A sprung castor slides up and down on two posts that stand on its carrier plate; a year's trucks take 100 of them. Heights count from that plate's upper face with the truck on a level floor. The post runs in two flanged bushes of 16 mm bore: the lower one's flange faces down at 85 mm, the upper one's faces up at 183 mm. From there the castor may rise 18 mm and drop 6 mm, and the posts should provide both stops. A spring of 26 mm inside diameter surrounds each post below the lower bush. At worst the wheel pushes sideways with 0.6 kN per post, at floor level, 223 mm under the lower bush.

The side push governs. At the lower bush, 0.6 kN x 223 mm makes about 130 N·m, and on a 16 mm shaft that is some 330 MPa. Mild steel would bend, so I turn the post from tempered 42CrMo4 bar, which yields at about twice that stress. Nickel plating keeps the sliding surface smooth and free of rust.

The stops come from the shape. Below, the post is 22 mm thick, which leaves 2 mm to the spring all round. Its shoulder lies at 67 mm, so it meets the lower bush after 18 mm of rise. Above, it is 15.95 mm and slides in both bushes. It ends at 189 mm, 6 mm over the upper flange, and a large washer screwed on its end stops the drop. Both ends are tapped M8, 18 mm deep, one for the plate and one for that washer.

CAD program (FreeCAD, mm):

```python
"""Castor post."""

import FreeCAD as App
import Part
from FreeCAD import Vector

PITCH = {3: 0.5, 4: 0.7, 5: 0.8, 6: 1.0, 8: 1.25, 10: 1.5, 12: 1.75}
DECK_Z = 305
DECK_T = 15
DECK_TOP = DECK_Z + DECK_T
CASTOR_H = 128
SLIDE = (168, 100, 10)
POST_D = 22
POST_GUIDE = 16
POST_TAP = 18
CASTOR_DROOP, CASTOR_BUMP = 6, 18
BUMPER_TOP = 224


def turned(*profile):
    """A round piece from its half section (r, z)."""
    points = [Vector(r, 0, z) for r, z in profile]
    face = Part.Face(Part.makePolygon(points + points[:1]))
    return face.revolve(Vector(0, 0, 0), Vector(0, 0, 1), 360)


def tap_room(d, depth, pitch=0):
    """What a blind tapped hole takes away below z = 0: the thread, the drilled core and the drill's point."""
    pitch = pitch or PITCH[d]
    core, floor = (d - pitch) / 2, -depth - 2 * pitch
    return turned((0, 0), (0, floor - 0.6 * core), (core, floor), (core, -depth), (d / 2, -depth), (d / 2, 0))


SLIDE_TOP = CASTOR_H + SLIDE[2]
POST_L, POST_SHOULDER = DECK_TOP + 1 + CASTOR_DROOP - SLIDE_TOP, BUMPER_TOP - 1 - CASTOR_BUMP - SLIDE_TOP


def make_castor_post():
    r, guide = POST_D / 2, POST_GUIDE / 2 - 0.025
    post = turned((0, 0), (r - 0.5, 0), (r, 0.5), (r, POST_SHOULDER - 0.5), (r - 0.5, POST_SHOULDER), (guide, POST_SHOULDER), (guide, POST_L - 0.5), (guide - 0.5, POST_L), (0, POST_L))
    tap = tap_room(8, POST_TAP)
    post = post.cut(tap.rotated(Vector(0, 0, 0), Vector(1, 0, 0), 180))
    return post.cut(tap.translated(Vector(0, 0, POST_L)))


result = make_castor_post()
Part.show(result)
```
